Three corners of a benchtop engraver's frame each need a support that holds the frame up and lets the rail's end stay open. Measure inward from the rail's outer face and upward from the bench. The frame's cross beam starts 20 mm in; the 6.2 mm slot in its outer face is centred 68 mm up and takes M5 slot nuts. The rail's end, with its cap, fills 0 to 20 mm across and 58 to 78 mm up, and must stay free because at the front a belt's tail comes out there. A glued rubber pad, 17 mm long with a 1 mm sole and a 3 mm groove, goes under the support. A corner carries up to 20 N downward and 20 N sideways. Some users will fix the machine to a board with an M4 bracket. The yearly need is 60,000.

A flat plate against the beam's outer face does the whole job, so I stamp it from 3 mm 5052 with no bends. Its thickness fits the pad's groove.

Two 5.5 mm holes, 35 and 70 mm from the outer edge, reach the beam's slot. Two screws stop the plate from turning. The upper outer corner is notched to 21.5 mm in and 56.5 mm up, which leaves 1.5 mm around the rail's end.

The sideways 20 N bends the plate most when it pulls the toe away from the beam: then the worst place is at the screws, 67 mm above the plate's lower edge. Less the two holes, the plate is 47.5 mm wide there: 20 x 67 / (47.5 x 3² / 6) = 19 MPa, far below yield. Below the beam it tapers to a 31 mm toe, enough for the pad. A 4.5 mm hole, 11 mm above the bench, takes the bracket's screw. The blanks are tumbled, which takes off the sharp edges, and anodised.

The part in build123d (millimetres):

```python
"""Foot. About its outer edge, with heights above the table."""

from build123d import *

RAIL = 20
FRAME_H = 78
RAIL_Z = FRAME_H - RAIL / 2
PLATE_T = 3
M4_HOLE = 4.5
M5_HOLE = 5.5
PAD_WALL = 1
NOTCH = 21.5  # leaves the rail's end free
FOOT_W, FOOT_TOE = 80, 31
FOOT_SCREWS, FOOT_HOLE = (35, 70), (16, 11)  # from the outer edge; the hole takes a bracket that fixes the foot to a board
FOOT_OUTLINE = [(0, PAD_WALL, 3), (0, FRAME_H - NOTCH, 1.5), (-NOTCH, FRAME_H - NOTCH, 1.5), (-NOTCH, FRAME_H, 1.5),
                (-FOOT_W, FRAME_H, 3), (-FOOT_W, FRAME_H - RAIL, 5), (-FOOT_TOE, PAD_WALL, 5)]


def rounded(corners):
    """A polygon of corners (x, y, radius)."""
    with BuildSketch() as sketch:
        with BuildLine():
            Polyline([corner[:2] for corner in corners], close=True)
        make_face()
        for x, y, radius in corners:
            if radius:
                fillet(sketch.vertices().sort_by_distance((x, y, 0))[0], radius)
    face = sketch.sketch.face()
    return face if face.normal_at().Z > 0 else -face


with BuildPart() as part:
    extrude(rounded(FOOT_OUTLINE), PLATE_T / 2, both=True)
    with Locations([(-x, RAIL_Z) for x in FOOT_SCREWS]):
        Hole(M5_HOLE / 2)
    with Locations((-FOOT_HOLE[0], FOOT_HOLE[1])):
        Hole(M4_HOLE / 2)

result = part.part
```
